Body of a small indoor rover; one a year. Origin: centre between the wheels, on the deck's top; y points rearward, and left is -x, as seen from the front. The floor is 47.5 mm below.
- Gearmotors: shafts at y ±75, 17.5 down, with 9.5 mm couplers, fitted from below. Cases 22.4 high, outer faces x ±69. Wheels begin at x ±76.5.
- Motor brackets: M3 at x ±45.9, y ±44.5 and ±64.5, 8 down.
- Computer: M2.5 at x ±24.5, y -44 and 14.
- Lidar arch, 50 N: M3 from below at x ±68.75, y ±14; 3 mm pegs at y -30. Its span varies.
- Screen stands: M3 from below at x ±46, y 81.5 and 89.
- Battery, 74.5 x 69 x 19.3, under the rear deck; cover carries 100 N.
- Switch: 6 mm bush at y -82, body 12.7 x 13.
- Charging jack: 8 mm thread, left wall, 21.5 down.
- Inertial board: 2.2 mm tapping screws at x ±7.6, y -14.8 and 6.8, 8 down.
- Fuse holder: M3 at x 0, y -67, 6.5 down.
- Battery's plug and socket, mated: 16 x 5.2 x 10.2, in front of the battery.
- Motor plugs, 7.3 wide, pass the deck.

One piece has to locate nearly everything, and only one is made a year, so I print it in PETG. It prints deck down, and walls, bosses and battery bay rise without support.

The deck is 5 mm thick, which holds 4 mm inserts for the computer. The body is 150 mm wide, leaving 1.5 mm to the wheels, and 35 mm high, leaving 12.5 mm to the floor. Notches 11 mm wide, open below, let the shafts drop in and clear the couplers.

Pads 1.3 mm high fill the gap between deck and gearboxes, so the deck rests on them directly. The arch's left foot gets round holes; slots with 1.2 mm of travel under the right foot take up its varying span.

The bay is 76 x 70 mm inside, with posts at its corners for the cover's inserts. A 1 mm pocket keeps the switch from turning, and 8 mm slots pass the motor plugs.

The part in build123d (millimetres):

```python
"""Chassis. A shell that is open below; a separate cover shuts the battery bay. z = 0 is the deck's top."""

import math
from build123d import *

ON = (Align.CENTER, Align.CENTER, Align.MIN)
BELOW = (Align.CENTER, Align.CENTER, Align.MAX)
SIDES = (-1, 1)
M3_CLEAR = 3.4
INSERT_WALL = 0.5
INSERT_HOLE_DEPTH = 5.5
TAP_PILOT = 1.8
WHEEL_D = 60
WHEELBASE = 150
AXLE_Z = WHEEL_D / 2
PEG_D = 3
PUSH_FIT = 0.3
CHASSIS_W, CHASSIS_H, FRONT_Y, REAR_Y = 150, 35, -95, 105
CLEARANCE = AXLE_Z - CHASSIS_H / 2
WALL, DECK_T, CORNER, DECK_CHAMFER = 3, 5, 9.5, 3
DECK_Z = CLEARANCE + CHASSIS_H
CEILING_Z = DECK_Z - DECK_T
RECESS_W, RECESS_H, RECESS_DEPTH, RECESS_Z = 123, 12, 1, 28.5
RECESS_SILL = 0.6  # the lower edge slopes
SLIT_W, SLIT_H, SLIT_X = 2, 7.5, 60
SLOT_W, SLOT_XS, FRONT_SLOT = 8, (-35.5, -16, 16, 35.5), (-77.5, -19)
REAR_SLOT = (0, 26)  # behind the middle two, for the wires
AXLE_NOTCH = 11
BOSS_H, BOARD_BOSS_D, FUSE_SEAT_H, GEARBOX_PAD = 3, 5.5, 1.5, (13, 10)
BOARD_SCREW_L = 8
CLIP_W, CLIP_T, CLIP_LIP, MOTOR_WIRE, POWER_WIRE = 8, 6, 1.3, 1.3, 2  # wire clips, 24 and 18 AWG
MOTOR_CLIP, BATTERY_CLIP = (44, 6, 36), (16, -9.5, 26)
CHARGE_WIRE, CHARGE_CLIP = 1.6, (-34, 0, 26)  # 22 AWG
GEARBOX_X, GEARBOX_W, GEARBOX_T = 69, 22.4, 18.6
MOTOR_BOLT_X = 20.5
BRACKET_T = 9
BRACKET_POST = 11
BRACKET_SCREW_Y = 10
BRACKET_X, BRACKET_Y = GEARBOX_X - GEARBOX_T, WHEELBASE / 2 - MOTOR_BOLT_X
ARCH_SPAN = 145
ARCH_WALL = 7.5
ARCH_SCREW_X = (ARCH_SPAN - ARCH_WALL) / 2
ARCH_SCREW_Y = 14
ARCH_PEG_Y, ARCH_PEG_H, ARCH_SLOT_PLAY = 30, 2.5, 1.2
PI_HOLES = (49, 58)
STACK_Y = -15
STAND_SCREW_X = 46
STAND_SCREW_YS = (81.5, 89)
CELL_D = 18.4
SLEEVE = 0.45
PACK_T = CELL_D + 2 * SLEEVE
FOAM_GAP = 2
BAY_W, BAY_L, BAY_WALL, BAY_POST, BAY_DEPTH = 76, 70, 1.6, (8, 9), PACK_T + FOAM_GAP
BAY_Y, BAY_Z = REAR_Y - WALL - BAY_L / 2, CEILING_Z - BAY_DEPTH
COVER_PITCH = 63
LEAD_IN = 0.3
PACK_LEAD_X = -29
LEAD_NOTCH = 8
XT30 = (5.2, 10.2)
XT30_L = 16
NEST_W, NEST_L, NEST_DEPTH = XT30[0] + 2 * PUSH_FIT, XT30_L + 2 * PUSH_FIT, XT30[1] + PUSH_FIT
NEST_Y = BAY_Y - BAY_L / 2 - BAY_WALL - NEST_W / 2
JACK_Z = 26
JACK_THREAD = 8
IMU_Y = -4
IMU_HOLES = (15.2, 21.6)
FUSE_Y = -50
FUSE_SIZE = (11, 24, 14)
FUSE_SCREW = 17
SWITCH_Y = -82
SWITCH_BODY = (12.7, 13, 10)
SWITCH_SINK = 1
SWITCH_BUSH = 6


def polar(radius, degrees):
    return radius * math.cos(math.radians(degrees)), radius * math.sin(math.radians(degrees))


def corners(size, x=0, y=0):
    """The four corners of a rectangle about x, y."""
    return [(x + i * size[0] / 2, y + j * size[1] / 2) for j in SIDES for i in SIDES]


BRACKET_SCREWS = [(i * (BRACKET_X - BRACKET_T / 2), j * BRACKET_Y + k * BRACKET_SCREW_Y) for j in SIDES for i in SIDES for k in SIDES]
BAY_POST_SPAN = BAY_W + 2 * BAY_WALL + BAY_POST[0]
COVER_SCREWS = corners((BAY_POST_SPAN, COVER_PITCH), 0, BAY_Y)
STACK_POSTS = corners(PI_HOLES, 0, STACK_Y)
ARCH_SCREWS = corners((2 * ARCH_SCREW_X, 2 * ARCH_SCREW_Y))
ARCH_PEGS = [(i * ARCH_SCREW_X, -ARCH_PEG_Y) for i in SIDES]
STAND_SCREWS = [(i * STAND_SCREW_X, y) for i in SIDES for y in STAND_SCREW_YS]
SMALL_BOARD_SCREWS = corners(IMU_HOLES, 0, IMU_Y)
FUSE_SCREW_AT = (0, FUSE_Y - FUSE_SCREW)


def bay_outline():
    """The battery bay with its four posts, and in front the nest for the pack's plug."""
    with BuildSketch() as outline:
        with Locations((0, BAY_Y)):
            Rectangle(BAY_W + 2 * BAY_WALL, BAY_L + 2 * BAY_WALL)
        with Locations((0, NEST_Y)):
            Rectangle(NEST_L + 2 * BAY_WALL, NEST_W + 2 * BAY_WALL)
        with Locations(corners((BAY_POST_SPAN, BAY_L + 2 * BAY_WALL - BAY_POST[1]), 0, BAY_Y)):
            Rectangle(*BAY_POST)
        fillet(outline.vertices(), 1)
    return outline.sketch


under = Plane.XY.offset(-DECK_T)
with BuildPart() as chassis:
    with BuildSketch() as plan:
        with Locations((0, (FRONT_Y + REAR_Y) / 2)):
            Rectangle(CHASSIS_W, REAR_Y - FRONT_Y)
        chamfer(plan.vertices(), CORNER)
    extrude(amount=-CHASSIS_H)
    chamfer(chassis.edges().group_by(Axis.Z)[-1], DECK_CHAMFER)
    with BuildSketch(under):
        add(plan.sketch)
        offset(amount=-WALL, kind=Kind.INTERSECTION)
    extrude(amount=-CHASSIS_H, mode=Mode.SUBTRACT)

    # Front recess, with a slit at each end
    with BuildSketch(Plane.YZ):
        with Locations((FRONT_Y, RECESS_Z - DECK_Z - RECESS_H / 2)):
            Polygon((0, -RECESS_SILL), (RECESS_DEPTH, RECESS_SILL), (RECESS_DEPTH, RECESS_H), (0, RECESS_H), align=None)
    extrude(amount=RECESS_W / 2, both=True, mode=Mode.SUBTRACT)
    with BuildSketch(Plane.XZ.offset(-FRONT_Y)):
        with Locations([(i * SLIT_X, RECESS_Z - DECK_Z + 0.5) for i in SIDES]):
            Rectangle(SLIT_W, SLIT_H)
    extrude(amount=-WALL - 1, mode=Mode.SUBTRACT)

    # Notches through which the motor shafts drop in
    with BuildSketch(Plane.YZ):
        with Locations([(j * WHEELBASE / 2, -CHASSIS_H) for j in SIDES]):
            SlotCenterToCenter(CHASSIS_H, AXLE_NOTCH, rotation=90)
    extrude(amount=CHASSIS_W, both=True, mode=Mode.SUBTRACT)

    # Seats for the motor brackets, bosses for the inertial board, a seat for the fuse holder
    with BuildSketch(under):
        with Locations(BRACKET_SCREWS):
            Rectangle(BRACKET_T, 2 * BRACKET_SCREW_Y - BRACKET_POST - PUSH_FIT)
        with Locations(SMALL_BOARD_SCREWS):
            Circle(BOARD_BOSS_D / 2)
    extrude(amount=-BOSS_H)
    with Locations((0, FUSE_Y - FUSE_SCREW / 2, -DECK_T)):
        Box(FUSE_SIZE[0], FUSE_SCREW + FUSE_SIZE[0], FUSE_SEAT_H, align=BELOW)

    # Battery bay; the nest keeps the plug mated, and notches let the leads out
    rim = Plane.XY.offset(BAY_Z - DECK_Z)
    with BuildSketch(rim):
        add(bay_outline())
        with Locations((0, BAY_Y)):
            Rectangle(BAY_W, BAY_L, mode=Mode.SUBTRACT)
    extrude(amount=BAY_DEPTH)
    with BuildSketch(rim):
        with Locations((0, NEST_Y)):
            Rectangle(NEST_L, NEST_W)
            Rectangle(2 * NEST_L, POWER_WIRE + 1)
        with Locations((PACK_LEAD_X, BAY_Y - BAY_L / 2)):
            Rectangle(LEAD_NOTCH, 3 * BAY_WALL)
    extrude(amount=NEST_DEPTH, mode=Mode.SUBTRACT)
    for y, width, length in ((BAY_Y, BAY_W, BAY_L), (NEST_Y, NEST_L, NEST_W)):
        with BuildSketch(rim):
            with Locations((0, y)):
                Rectangle(width + 2 * LEAD_IN, length + 2 * LEAD_IN)
        extrude(amount=LEAD_IN, taper=45, mode=Mode.SUBTRACT)

    # The charging jack is in the left wall, between the wheels
    with Locations(Plane.YZ.offset(-CHASSIS_W / 2 + WALL)), Locations((0, JACK_Z - DECK_Z)):
        Hole((JACK_THREAD + PUSH_FIT) / 2, WALL)

    # The deck stands on the gearboxes, so that the brackets only hold them in place
    with Locations([(x, y, -DECK_T) for x, y in corners((2 * GEARBOX_X - GEARBOX_PAD[0], WHEELBASE))]):
        Box(*GEARBOX_PAD, CEILING_Z - AXLE_Z - GEARBOX_W / 2, align=BELOW)

    # Clips keep each pair of wires off the floor and its weight off the solder tags
    clips = [(x, y, MOTOR_CLIP[2], 90, MOTOR_WIRE) for x, y in corners((2 * MOTOR_CLIP[0], 2 * MOTOR_CLIP[1]))]
    for x, y, z, turn, wire in [*clips, (*BATTERY_CLIP, 0, POWER_WIRE), (*CHARGE_CLIP, 90, CHARGE_WIRE)]:
        eye = wire + 0.2
        with BuildSketch(Plane((x, y, z - DECK_Z), x_dir=(*polar(1, turn), 0), z_dir=(*polar(1, turn - 90), 0))):
            with Locations((0, CEILING_Z - z)):
                Rectangle(CLIP_W, CEILING_Z - z + eye + CLIP_LIP, align=(Align.CENTER, Align.MAX))
            Circle(eye, mode=Mode.SUBTRACT)
            Rectangle(0.85 * wire, CLIP_W, align=(Align.CENTER, Align.MAX), mode=Mode.SUBTRACT)
        extrude(amount=CLIP_T / 2, both=True)

    with BuildSketch():
        for (start, end), xs in ((FRONT_SLOT, SLOT_XS), (REAR_SLOT, SLOT_XS[1:3])):
            with Locations([(x, (start + end) / 2) for x in xs]):
                SlotOverall(end - start, SLOT_W, rotation=90)
    extrude(amount=-DECK_T, mode=Mode.SUBTRACT)

    # The switch body sits in a pocket that keeps it from turning
    with Locations((0, SWITCH_Y, -DECK_T)):
        Box(SWITCH_BODY[0] + 2 * PUSH_FIT, SWITCH_BODY[1] + 2 * PUSH_FIT, SWITCH_SINK, align=ON, mode=Mode.SUBTRACT)
    with Locations((0, SWITCH_Y)):
        Hole(SWITCH_BUSH / 2 + 0.2, DECK_T)

    # Holes for inserts and screws
    with Locations(STACK_POSTS):
        Hole(2.5 / 2 + INSERT_WALL, DECK_T)
    with Locations(STAND_SCREWS):
        Hole(M3_CLEAR / 2, DECK_T)
    # The arch's left foot is located in round holes; slots under the right one take up the scatter of its span
    for places, d, depth in ((ARCH_SCREWS, M3_CLEAR, DECK_T), (ARCH_PEGS, PEG_D + PUSH_FIT, ARCH_PEG_H + 0.5)):
        with BuildSketch():
            with Locations([(x, y) for x, y in places if x < 0]):
                Circle(d / 2)
            with Locations([(x, y) for x, y in places if x > 0]):
                SlotCenterToCenter(ARCH_SLOT_PLAY, d)
        extrude(amount=-depth, mode=Mode.SUBTRACT)
    for places, rise in ((BRACKET_SCREWS, BOSS_H), ([FUSE_SCREW_AT], FUSE_SEAT_H), (COVER_SCREWS, BAY_DEPTH)):
        with Locations([(x, y, -DECK_T - rise) for x, y in places]):
            Cylinder(3 / 2 + INSERT_WALL, INSERT_HOLE_DEPTH, align=ON, mode=Mode.SUBTRACT)
    with Locations([(x, y, -DECK_T - BOSS_H) for x, y in SMALL_BOARD_SCREWS]):
        Cylinder(TAP_PILOT / 2, BOARD_SCREW_L - 1, align=ON, mode=Mode.SUBTRACT)

result = chassis.part
```
